For cleaning, one cutter block of a granulator swings out on two hinges. Needed is the fixed leaf of the left one. Distances count from the horizontal pivot axis.

- Wall: its face is 22 mm inward, with M8 threads 27 and 100 mm down.
- Pivot: a shoulder screw enters from the left. Its shoulder is 12 mm across and 12 mm long, its head 18 mm across. It runs in a dry bush 12 × 14 × 10 mm and screws into the moving leaf, 1 mm to the right.
- The block's face starts flush with the wall and swings over the leaf by 127°, always 22 mm from the axis.
- There a screw head on the moving leaf must meet a stop, 23 mm outward and 34 mm down.
- A 14 mm conduit runs along the wall, 60 mm down, its centre 9 mm off the face.
- A base sheet begins 123 mm down.
- Block and cutters: about 21 kg on both hinges. When the block is open, their centre of mass lies about 80 mm outward.
- 300 a year.

The block turns right over this leaf, so the head's shape comes first. Its upper inner corner is rounded to 24 mm and its outer one is cut off, which keeps it about 0.5 mm or more inside the face that swings past.

I mill the leaf from C45, 18 mm thick, and paint it. The 14 mm bore takes the bush, which carries half the weight: 21 × 9.81 / 2 = 103 N. When the open block rests on its stop, the bush also holds against the stop's push, 103 × 80 / 34 = 242 N. Together that is √(103² + 242²) = 263 N, or 2.2 MPa on 12 × 10 mm, still little for a dry bush. A 19 mm recess, 7.5 mm deep, lets in the screw's head. The 10.5 mm of bore left and the 1 mm gap fit under the 12 mm shoulder with 0.5 mm of play.

The front is flat, 23 mm outward, and serves as the open block's stop.

A notch 18 mm high and 19 mm deep lets the conduit pass behind. In front of it 26 mm of steel remains. Two counterbored M8 holes, above and below the notch, hold the leaf to the wall. It ends 115 mm down, clear of the base sheet.

The model, in CadQuery:

```python
"""Left leaf."""

import cadquery as cq

AXIS_Z = 435
PIVOT_OUT, LEAF_T, LEAF_FRONT = 22, 18, 23
LEAF_HEAD = [(LEAF_FRONT, 8), (10, 19), (-PIVOT_OUT, 19)]
LOWER_LEAF = [(-PIVOT_OUT, -115), (-7, -115), (LEAF_FRONT, -68), *LEAF_HEAD]
LONG_GRIP, SHORT_GRIP = 32, 12
LOWER_LEAF_SCREWS = [(-27, LONG_GRIP), (-100, SHORT_GRIP)]  # height, grip
PIVOT_SINK = (19, 7.5)
CONDUIT_NOTCH = (38, 18)
LEAF_BORE = 14
CONDUIT_Z = 375
CLEAR = {3: 3.4, 4: 4.5, 5: 5.5, 6: 6.6, 8: 9, 10: 11, 12: 13.5}
CAP_HEAD = {4: (7, 3), 5: (8.5, 4), 6: (10, 5), 8: (13, 6), 10: (16, 8)}  # head, key


def leaf_holes(leaf, screws):
    depth = LEAF_FRONT + PIVOT_OUT
    for z, grip in screws:
        leaf = (
            leaf.copyWorkplane(cq.Workplane("ZX", origin=(0, LEAF_FRONT, z)))
            .cboreHole(CLEAR[8], CAP_HEAD[8][0] + 1, depth - grip, depth)
        )
    return leaf


def fixed_leaf(points, screws):
    leaf = (
        cq.Workplane("YZ")
        .polyline(points)
        .close()
        .extrude(LEAF_T / 2, both=True)
        .edges("|X")
        .edges("<Y")
        .edges(">Z")
        .fillet(PIVOT_OUT + 2)
    )
    return leaf_holes(leaf, screws)


leaf = (
    fixed_leaf(LOWER_LEAF, LOWER_LEAF_SCREWS)
    .copyWorkplane(cq.Workplane("YZ", origin=(LEAF_T / 2, 0, 0)))
    .cboreHole(LEAF_BORE, *PIVOT_SINK)
)

# the conduit passes behind it
conduit = (
    cq.Workplane("YZ")
    .center(-PIVOT_OUT, CONDUIT_Z - AXIS_Z)
    .slot2D(*CONDUIT_NOTCH)
    .extrude(LEAF_T, both=True)
)

result = leaf.cut(conduit)
```
